The slide under a patient tabletop has a 12 mm S355 plate that is too limber alone. It needs two stiffeners on top, one each side. 120 a year.

Lengths are from the pedestal's axis, positive toward the head. The plate runs from -845 to +386 mm and rests on cross guides at -295 and +335. With the patient overhung, the top's guide blocks load each side with 4 kN upward at -800 and 6 kN downward at -170.

Those blocks begin 199.5 mm from the centreline. Screw heads inboard reach 72 mm. Cross ties of the moving top pass 39.5 mm above the plate, and the clamped end of its patient board 38.5 mm above it. A stop lug, 40 mm wide, will be welded on your upper face.

Both pieces are to be alike. On one side, two 4 mm leads must cross the stiffener: at -295, 18 mm above the plate, and at -343, 10 mm above it.

Each side sees at most 2.2 kNm, at the front blocks. I use flat bar, 70 mm wide and 30 mm high, lying flat. Its top stays 9.5 mm below the passing ties and 8.5 mm below the board, and placed 160 mm from the centreline it clears the guide blocks by 4.5 mm.

Welded to the plate, it works as a section 42 mm deep. The weakest place is the 9 mm lead hole over the rear guide: 2.02 kNm × 23.5 mm / 363,000 mm⁴ = 130 MPa. The bar alone would reach 211 MPa at the front blocks, so the weld matters, and S355 matches the plate and keeps a good margin.

It is sawn 1,211 mm long, from -835 to +376, which leaves 10 mm of plate at each end for the weld. The two 9 mm holes go straight across and pass the 4 mm leads with room to spare.

The model, in build123d:

```python
"""Slider beam. X runs across from the bar's own middle, which lies 160 from the centreline; Y runs from the pedestal's axis toward the head; Z is the height above the floor, with the plate's upper face at 878."""

from functools import cache
from typing import NamedTuple
from build123d import *

X = Vector(1, 0, 0)
Y = Vector(0, 1, 0)


class Guide(NamedTuple):
    """A profile rail guide: rail, block and the block's hole pattern."""
    rail_w: float
    rail_h: float
    height: float
    block_w: float
    block_l: float
    along: float
    across: float
    rail_screw: int
    rail_grip: float
    block_screw: int


G25 = Guide(23, 22, 36, 70, 84, 45, 57, 6, 13, 8)  # HGW25
READ_HEAD = (12, 46)
HEAD_TOP = 800
RISER = (40, 30)
SLIDER_Y = (-455, 386)
SLIDER_T = 12
SLIDER_Z = HEAD_TOP + RISER[1] + G25.height
SLIDER_BEAM = (70, 30)
SLIDER_TAIL = (272, -845)
RAIL_BRAKE_Y = -295
SPAR_Z = SLIDER_Z + SLIDER_T + G25.height


def frame(origin, up, along=None):
    """A place whose Z points along up, and whose X points along along."""
    return Location(Plane(origin, x_dir=along or (Y if abs(Vector(up).X) > 0.9 else X - Vector(up) * Vector(up).X), z_dir=up))


BRAKE_LEAD, READER_LEAD = frame((0, RAIL_BRAKE_Y, SPAR_Z - 18), X), frame((0, RAIL_BRAKE_Y - (G25.block_l + READ_HEAD[0]) / 2, SPAR_Z - 26), X)
LOW = (Align.CENTER, Align.CENTER, Align.MIN)
ADD = Mode.ADD
CUT = Mode.SUBTRACT


def both(half):
    return -half, half


FAR = both(3000)


def block(xs, ys, zs, mode=ADD):
    with Locations((sum(xs) / 2, sum(ys) / 2, sum(zs) / 2)):
        Box(abs(xs[1] - xs[0]), abs(ys[1] - ys[0]), abs(zs[1] - zs[0]), mode=mode)


def rod(d, zs, places=(Location(),), mode=ADD):
    """A cylinder between two heights of each place."""
    with Locations(*[p * Pos(0, 0, min(zs)) for p in places]):
        Cylinder(d / 2, abs(zs[1] - zs[0]), align=LOW, mode=mode)


@cache
def make_slider_beam():
    with BuildPart() as part:
        block(both(SLIDER_BEAM[0] / 2), (SLIDER_TAIL[1] + 10, SLIDER_Y[1] - 10), (SLIDER_Z + SLIDER_T, SLIDER_Z + SLIDER_T + SLIDER_BEAM[1]))
        rod(9, FAR, [BRAKE_LEAD, READER_LEAD], CUT)
    return part.part


result = make_slider_beam()
```
